- Purpose: cover the opening where a motor's power cable enters, and hold the cable gland. The opening must stay free until the cable's plug has gone in.
- Datum: centre of the opening, on a flat seat 28 mm wide; y points to the motor's front, z up.
- The opening is 12 mm across. The seat is made of two housing parts that meet at y = −1.5. The rear one ends at y = −8.5, where the encoder cover, level with the seat, is slid on after the block is fitted.
- Only the rear one can take screws: two M2.5 threads at x = ±10, y = −5, 5.5 deep.
- Seal: O-ring 12 × 1.5 round the opening.
- Gland: M12 × 1.5, thread 5 long, hexagon 15 across flats.
- Room: 12 mm high under the gland, 12 mm to the rear.
- Coolant mist, IP55. 20,000 a year.

The block needs a strong thread, a smooth seal recess and two ears in a small space, so it is die cast in A380, with only the M12 thread cut afterwards.

A recess 15 mm across and 1.15 deep holds the O-ring and squeezes its cord by 0.35 mm, or 23 %. Above it, 5.15 mm of height is left for the gland's 5 mm thread, which makes the block 6.3 mm high.

Both screws must sit behind the seam, while the O-ring pushes up at the centre, 5 mm ahead of them. The boss round the thread, 17.2 mm across, therefore reaches back past them, and its rear rim bears on the seat against that tipping. A fully round boss would reach 8.6 mm back, pass the seat's rear end by 0.1 mm and could catch the encoder cover as it slides on. So the boss has a flat at y = −8.3: this stays 0.2 mm short of the cover, as much as the screws' play in their holes, and leaves 0.76 mm of wall behind the recess.

The front runs to 9 mm, which covers the recess all round. The ears are 3.3 mm high, so M2.5 × 8 screws enter 4.7 mm and the heads stay below the gland.

The model, in FreeCAD:

```python
"""Power block."""

import math
import FreeCAD as App
import Part
from FreeCAD import Vector

DRAFT_OUT = 1.5
DRAFT_IN = 3
CLEAR = {2: 2.4, 2.5: 2.9, 3: 3.4, 4: 4.5}
GLAND_THREAD = 12
GLAND_PITCH = 1.5
BLOCK_W, BLOCK_FRONT, BLOCK_REAR, BLOCK_H, BLOCK_BOSS = 21, 9, 2, 6.3, 17.2
BLOCK_FLAT = 8.3  # the boss ends here, 0.2 short of the encoder cover
EAR_X, EAR_BACK, EAR_D, EAR_H = 10, 5, 6, 3.3
BLOCK_RECESS_D = 15
BLOCK_RECESS = 1.15


def lean(height, angle):
    """How far a drafted wall moves over its height."""
    return height * math.tan(math.radians(angle))


def outline(centres, radius, z):
    """Wire around equal circles, whose centres run counterclockwise."""
    points = [Vector(x, y, z) for x, y in centres]
    count = len(points)
    ways = [(points[(i + 1) % count] - points[i]).normalize() for i in range(count)]
    edges = []
    for i in range(count):
        before, after = ways[i - 1], ways[i]
        start = points[i] + Vector(before.y, -before.x, 0) * radius
        middle = points[i] + (before - after).normalize() * radius
        end = points[i] + Vector(after.y, -after.x, 0) * radius
        following = points[(i + 1) % count] + Vector(after.y, -after.x, 0) * radius
        edges.append(Part.Arc(start, middle, end).toShape())
        edges.append(Part.LineSegment(end, following).toShape())
    return Part.Wire(edges)


def drafted(centres, radius, height):
    """Upright body with rounded corners that narrows upwards by DRAFT_OUT."""
    bottom = outline(centres, radius, 0)
    top = outline(centres, radius - lean(height, DRAFT_OUT), height)
    return Part.makeLoft([bottom, top], True, True)


EARS = [(-EAR_X, -EAR_BACK), (EAR_X, -EAR_BACK)]


def power_block_casting():
    """As it leaves the die, which parts at the underside."""
    core = (GLAND_THREAD - GLAND_PITCH) / 2 - 0.1
    corner = 0.8
    x = BLOCK_W / 2 - corner
    rear, front = -BLOCK_REAR + corner, BLOCK_FRONT - corner
    block = drafted([(-x, rear), (x, rear), (x, front), (-x, front)], corner, BLOCK_H)
    boss = Part.makeCone(BLOCK_BOSS / 2, BLOCK_BOSS / 2 - lean(BLOCK_H, DRAFT_OUT), BLOCK_H)
    block = block.fuse(boss).removeSplitter()

    # drafted flat, clear of the encoder cover
    flat = Part.makeBox(BLOCK_BOSS, 1, 3 * BLOCK_H, Vector(-BLOCK_BOSS / 2, -1, -1.5 * BLOCK_H))
    flat.Placement = App.Placement(Vector(0, -BLOCK_FLAT, 0), App.Rotation(Vector(1, 0, 0), -DRAFT_OUT))
    block = block.cut(flat)

    ears = drafted(EARS, (EAR_D + 0.2) / 2, EAR_H)
    block = block.fuse(ears).removeSplitter()

    block = block.cut(Part.makeCone(core, core - lean(BLOCK_H, DRAFT_IN), BLOCK_H))
    block = block.cut(Part.makeCone(BLOCK_RECESS_D / 2 + 0.04, BLOCK_RECESS_D / 2, BLOCK_RECESS))  # for the O-ring
    for x, y in EARS:
        block = block.cut(
            Part.makeCone(CLEAR[2.5] / 2 + lean(EAR_H, DRAFT_IN), CLEAR[2.5] / 2, EAR_H, Vector(x, y, 0))
        )
    return block


hole = Part.makeCylinder(GLAND_THREAD / 2, BLOCK_H + 2, Vector(0, 0, -1))
result = power_block_casting().cut(hole).removeSplitter()
Part.show(result)
```
